Drivers climb in and out over the wings of this seat and rub their edges. The left wing of the backrest needs a hard-wearing, coloured facing over its cloth.

The wing flares outward by 21 degrees, and its crest is a band 60 mm wide. Seen along the band's width, the crest's line runs through these points, given as height up the back and height along the flare in mm: (-8, 56), (88, 164), (330, 20), (516, 94). The second corner is rounded to 110 mm radius and the third to 240 mm. Above a height of about 500 the wing fades into the shoulder and the band no longer lies flat. At the foot, leave the first 36 mm of the line free for the cover's hem.

The facing is sewn to the cloth cover along its edges, so it must take a needle and follow the curve without wrinkles. 100 a year.

Leather suits this: it resists rubbing, can be sewn, and takes a lasting curve when shaped warm. The facing is cut from 2 mm hide and shaped over a form with the crest's line, so it lies on the cloth without being pulled there by its stitches.

It covers the full 60 mm of the crest, which puts both seams at the band's edges instead of on the surface that is rubbed. The inside follows the 110 and 240 mm radii.

The lower end starts 36 mm along the line, clear of the hem. The upper end stops at a height of 489 mm, before the wing fades out. Over its last 134 mm the inner edge runs across to the outer one and leaves a tip 4.4 mm wide. The two seams thus run together just below the place where the wing fades, and leave no wide end to be rubbed loose.

CAD program (build123d, mm):

```python
"""Left back facing."""

import math
from functools import cache
from build123d import *

LEATHER = 2
WING_FACING = 60
CREST = [(-8, 56, 0), (88, 164, 110), (330, 20, 240), (516, 94, 40), (590, 16, 160), (720, 46, 400), (804, 40, 0)]
FACING_TOP, FACING_POINT = 489, 355
X, Y, Z = Vector(1, 0, 0), Vector(0, 1, 0), Vector(0, 0, 1)


def frame(point, z=Z, x=None):
    """A plane at a point, with its x axis as near to x as z allows."""
    z = Vector(z).normalized()
    x = Vector(x) if x is not None else (X if abs(z.X) < 0.9 else Y)
    return Plane(Vector(point), x_dir=x - z * x.dot(z), z_dir=z)


def outline(points, corner=0.0):
    """A polygon; a point may carry its own corner radius as a third number."""
    points = [tuple(p) for p in points]
    turning = sum(a[0] * b[1] - a[1] * b[0] for a, b in zip(points, points[1:] + points[:1]))
    with BuildSketch() as shape:
        Polygon(*[p[:2] for p in (points if turning > 0 else points[::-1])], align=None)
        for p in points:
            if radius := (p[2] if len(p) > 2 else corner):
                fillet(shape.vertices().sort_by_distance((*p[:2], 0))[0], radius)
    return shape.sketch


def rounded_line(points):
    """A line through (x, y, corner radius)."""
    with BuildLine() as line:
        FilletPolyline(*[p[:2] for p in points], radius=[p[2] for p in points[1:-1]])
    return line.wire()


def band(line, width):
    """Leather laid on the left of a line, across z."""
    with BuildSketch() as section:
        with BuildLine():
            add(line.offset_2d(LEATHER, side=Side.LEFT))
        make_face()
    extrude(section.sketch, width / 2, both=True)


def toward(a, b, distance):
    point = Vector(a[:2]) + (Vector(b[:2]) - Vector(a[:2])).normalized() * distance
    return point.X, point.Y, 0


BACK_LINE = [toward(CREST[0], CREST[1], 36), *CREST[1:3],
             toward(CREST[2], CREST[3], math.dist(CREST[2][:2], CREST[3][:2]) * (FACING_TOP - CREST[2][0]) / (CREST[3][0] - CREST[2][0]))]


@cache
def make_right_back_facing():
    """x runs up the back, y along the wing's flare and z toward the middle of the seat; its top ends in a point at the outer edge."""
    slope = Vector(CREST[3][:2]) - Vector(CREST[2][:2])
    top = frame(BACK_LINE[-1], Z.cross(slope), slope)
    with BuildPart() as facing:
        band(rounded_line(BACK_LINE), WING_FACING)
        extrude(top * outline([(FACING_POINT - FACING_TOP, -WING_FACING / 2), (1, -WING_FACING / 2), (1, WING_FACING / 2 - 4)]),
                WING_FACING, both=True, mode=Mode.SUBTRACT)
    return facing.part


@cache
def make_left_back_facing():
    """The right facing's mirror image: here z points away from the middle of the seat."""
    with BuildPart() as facing:
        add(make_right_back_facing())
        mirror(about=Plane.XY, mode=Mode.REPLACE)
    return facing.part


result = make_left_back_facing()
```
